At the back of the robot's head we want a dark, glossy window that hides the mechanism. 60 a year.

Datum: where the neck's and the nod's axes cross; x forward, z up. The window sits inside the jaw shell, 2.5 thick, a rounded oval (exponent 2.5) outside:

| z | rearmost x | half width |
|---|---|---|
| −30 | −148 | 120 |
| −7 | −173 | 132 |
| 23 | −182 | 139 |
| 55 | −184 | 141 |

It is widest at x 10 to 18. Seen from the side, the jaw's opening runs from (−184, −4) to (−39, −28), then up to (−68, 65). The crown covers everything above about z 53.

Two M3 screws hold the crown's tabs through the window at y ±22, z 39. The tabs' faces lie 2.6 inside the jaw's inner face. A hand on the brow lifts each screw with about 12 N.

Smoked acrylic is dark and glossy right through, so it needs no paint. A 2 mm sheet is heated and formed over one mould, then trimmed.

It follows the jaw's inner face at 0.2 mm, the glue line. Glue and sheet take 2.2 of the 2.6 available, so 0.4 remains before the crown's tabs.

The edges hide behind the neighbours and give the glue its land. In front the window ends at x −32, 7 beyond the opening's corner. Below it ends at z −36, which is 8 under that corner and more toward the back. Above it ends at 65, some 12 behind the crown's rim.

Two 3.4 mm holes, drilled square to the surface, pass the crown's screws. With 12 N on a 3 mm screw in 2 mm sheet the bearing pressure is 2 MPa, which acrylic takes; the screws should only be nipped up, because it cracks when squeezed hard.

CAD program (build123d, mm):

```python
"""Rear window."""

import math
from bisect import bisect
from functools import cache
from itertools import accumulate
from build123d import *

BOND = 0.2  # glue line on curved faces
BIG = 2000  # larger than any piece
CLEAR = {3: 3.4, 4: 4.5, 5: 5.5, 6: 6.6, 8: 9, 10: 11}
SIDES = (-1, 1)  # right, left
PITCH_Z = 1345
JAW_ROWS = [(1271, 62, 0, 30, 30, 2), (1275, 92, -30, 60, 30, 2.1), (1284, 113, -68, 85, 26, 2.2), (1298, 128, -112, 105, 22, 2.35), (1315, 138, -148, 120, 18, 2.5),
            (1338, 145, -173, 132, 14, 2.5), (1368, 149, -182, 139, 10, 2.45), (1400, 151, -184, 141, 10, 2.45), (1450, 152, -185, 142, 10, 2.45)]
HEAD_WALL = 2.5
VISOR_WALL = 2
NAPE_X = -32
NAPE_Z = (1309, 1410)
CROWN_TAB_Y = 22
CROWN_SCREW_Z = 1384


def blend(rows, count, size=lambda row: row):
    """That many rows at even steps along a smooth curve through the given ones."""
    knots = [0, *accumulate(math.dist(size(a), size(b)) for a, b in zip(rows, rows[1:]))]
    steps = [b - a for a, b in zip(knots, knots[1:])]
    columns = []
    for values in zip(*rows):
        rates = [(b - a) / h for a, b, h in zip(values, values[1:], steps)]
        carry, bends = [0], [0]
        for k in range(1, len(steps)):
            pivot = 2 * (steps[k - 1] + steps[k]) - steps[k - 1] * carry[-1]
            carry.append(steps[k] / pivot)
            bends.append((6 * (rates[k] - rates[k - 1]) - steps[k - 1] * bends[-1]) / pivot)
        bends.append(0)
        for k in range(len(steps) - 1, 0, -1):
            bends[k] -= carry[k] * bends[k + 1]
        column = []
        for i in range(count):
            s = knots[-1] * i / (count - 1)
            k = min(bisect(knots, s), len(steps)) - 1
            t = (s - knots[k]) / steps[k]
            column.append((1 - t) * values[k] + t * values[k + 1] - steps[k] ** 2 * t * (1 - t) * ((2 - t) * bends[k] + (1 + t) * bends[k + 1]) / 6)
        columns.append(column)
    return list(zip(*columns))


def oval(front, rear, half, n, middle, count=48):
    """Points (x, y) round a rounded square; n is 2 for an ellipse and grows with the fullness; (in front, behind) if they differ."""
    points = []
    for k in range(count):
        c, s = math.cos(math.tau * k / count), math.sin(math.tau * k / count)
        power = n[c < 0] if isinstance(n, tuple) else n
        r = (abs(c) ** power + abs(s) ** power) ** (-1 / power)
        points.append((middle + r * c * (front - middle if c > 0 else middle - rear), r * s * half))
    return points


def skin(rings, inset=0.0, closed=True):
    """The solid lofted through flat rings of points, which run anticlockwise about the way they follow each other; inset moves its skin inward."""
    wires, count = [], len(rings[0])
    for j, ring in enumerate(rings):
        before, after = rings[max(j - 1, 0)], rings[min(j + 1, len(rings) - 1)]
        points = []
        for k, point in enumerate(ring):
            along = ring[(k + 1) % count] - ring[k - 1] if closed else ring[min(k + 1, count - 1)] - ring[max(k - 1, 0)]
            points.append(point - along.cross(after[k] - before[k]).normalized() * inset)
        if j in (0, len(rings) - 1):
            up = (ring[count // 3] - ring[0]).cross(ring[2 * count // 3] - ring[0]).normalized()
            level = sum(p.dot(up) for p in points) / count
            points = [p - up * (p.dot(up) - level) for p in points]
        curve = Edge.make_spline(points, periodic=closed, parameters=list(range(count + closed)))
        wires.append(Wire([curve] if closed else [curve, Edge.make_line(points[-1], points[0])]))
    return Solid.make_loft(wires)


def room(x=(-BIG, BIG), y=(-BIG, BIG), z=(-BIG, BIG)):
    """A box between limits."""
    x, y, z = sorted(x), sorted(y), sorted(z)
    return Solid.make_box(x[1] - x[0], y[1] - y[0], z[1] - z[0], Plane((x[0], y[0], z[0])))


def meets(body, start, way):
    """Where a line from start first leaves the body: a plane with z outward and x level."""
    point, normal = min(((p, n) for p, n in body.find_intersection_points(Axis(start, way)) if (p - Vector(start)).dot(Vector(way)) > 0), key=lambda hit: (hit[0] - Vector(start)).length)
    return Plane(point, x_dir=Vector(0, 0, 1).cross(normal), z_dir=normal)


def bores(planes, d, reach=12):
    """Drilled holes through a cover, square to its skin."""
    return [Solid.make_cylinder(d / 2, 2 * reach, plane.offset(-reach)) for plane in planes]


def head_rings(rows, count):
    return [[Vector(x, y, z - PITCH_Z) for x, y in oval(front, rear, half, n, middle)] for z, front, rear, half, middle, n in blend(rows, count, lambda row: row[:4])]


@cache
def jaw_body(inset=0.0):
    return skin(head_rings(JAW_ROWS, 18), inset)


VISOR_INSET = HEAD_WALL + BOND


@cache
def nape_seats():
    return [meets(jaw_body(VISOR_INSET), (0, side * CROWN_TAB_Y, CROWN_SCREW_Z - PITCH_Z), (-1, 0, 0)) for side in SIDES]


with BuildPart() as window:
    add(jaw_body(VISOR_INSET))
    add(jaw_body(VISOR_INSET + VISOR_WALL), mode=Mode.SUBTRACT)
    add(room(x=(-BIG, NAPE_X), z=[z - PITCH_Z for z in NAPE_Z]), mode=Mode.INTERSECT)
    add(bores(nape_seats(), CLEAR[3]), mode=Mode.SUBTRACT)

result = window.part
```
